Dark green soft covering for the handle of a pair of pincers. Lengths run along the handle from the tool's pivot.

- **Steel handle:** 6 mm thick; 13.4 mm wide at 62 mm, 9.7 mm at 135 mm, ending in a rounded point at 164 mm. Forged, with a few tenths of scatter. It is widest 2.5 mm above the face towards the tool's other half, and the sides slope in by 7° from there to both faces. The edges are rounded, 0.8 mm on that face and 1.8 mm on the outer one.
- **Notches in the handle's edges:** three pairs at 127, 135 and 143 mm, 3 mm radius, leaving 8.4 mm of steel between them.
- **Black band, already fitted:** from 56 to 68 mm, standing 0.7 mm off the steel. The first 6 mm must stay visible.
- **Room:** up to 4.5 mm outside the handle's outer edge, so that the closed tool suits small hands.
- **Loads:** a 500 N squeeze centred at 145 mm; a 300 N pull towards the handle's end, with wet hands.
- It is pushed on from the handle's end. Wet barns, oil, frost, drops on concrete.
- 100,000 a year, two for each tool.

The pull of 300 N decides how this sleeve holds. It is glued over about 3,000 mm² of steel, which needs only 0.1 MPa. Ribs inside it also drop into the handle's three pairs of notches, and the squeezing hand presses them home.

It is injection moulded in TPE, in one piece with a closed, rounded end that covers the steel point. The surface stands 1.4 mm off the steel, well inside the room allowed. The bore is 0.2 mm a side under the handle's widest line, so the sleeve grips forgings of slightly different size; that makes the wall 1.6 mm.

At the front the bore steps out to pass over the last 6 mm of the black band, where 0.7 mm of wall remains. A 2 mm hole through the tip lets air out as the sleeve is pushed on. The pin that forms it also steadies the far end of the long, thin mould core.

CAD program (FreeCAD, mm):

```python
"""Outer grip."""

import FreeCAD as App
import Part
from FreeCAD import Vector

arm_t = 6
parting = 2.5
edge_r = 1.8
joint_edge_r = 0.8
shank = [(-23.8, 5, 2.3), (-8.2, 17, 10)]
handle_tip = [(-16.7, 159, 12), (-21.2, 168.5, 2.8), (-25.2, 159, 12)]  # inside the grip
handle_outline = shank + handle_tip
handle = App.Placement(Vector(-20.1, 135, parting), App.Rotation(Vector(0, 0, 1), 2))  # on the handle's centre line, its y along it
notch_r, notch_waist, notch_pitch, notch_pairs = 3, 8.4, 8, 3  # in the handle's edges, for the grip's ribs
inner_from, outer_from = 56, 62
inner_to = 68
layer = 0.7  # the black layer stands this far above the steel, the green one twice as far
stretch = 0.2  # a side, by which the sleeves are smaller than the handle
vent_d = 2  # in the tip: it lets the air out, and the pin that forms it steadies the mould's core
far = 400  # size of the cutting tools


def dip(wall, start, end=far):
    """The handle from y = start to y = end, grown by wall."""
    points = [Vector(x, y, -wall) for x, y, r in handle_outline]
    outline = Part.Face(Part.makePolygon(points + points[:1]))
    part = outline.makeOffset2D(wall, join=2).extrude(Vector(0, 0, arm_t + 2 * wall))
    for x, y, r in handle_outline:
        corner = Vector(x, y, arm_t / 2)
        edge = min(part.Edges, key=lambda e: e.CenterOfMass.distanceToPoint(corner))
        part = part.makeFillet(r + wall, [edge])
    for z, r in [(arm_t + wall, edge_r), (-wall, joint_edge_r)]:
        edges = [e for e in part.Edges if abs(e.CenterOfMass.z - z) < 1e-4]
        part = part.makeFillet(r + wall, edges)
    length = Part.makeBox(far, end - start, far, Vector(-far / 2, start, -far / 2))
    return part.common(length)


notches = []
for x in (-notch_waist / 2 - notch_r, notch_waist / 2 + notch_r):
    for i in range(notch_pairs):
        y = (i - (notch_pairs - 1) / 2) * notch_pitch
        notches.append(Part.makeCylinder(notch_r, 2 * arm_t, handle.multVec(Vector(x, y, -arm_t))))
vent = Part.makeCylinder(vent_d / 2, far / 2, handle.Base, handle.Rotation.multVec(Vector(0, 1, 0)))

bore = dip(-stretch, inner_from).fuse(dip(layer, inner_from, inner_to)).cut(notches).fuse(vent)

result = dip(2 * layer, outer_from).cut(bore)
Part.show(result)
```
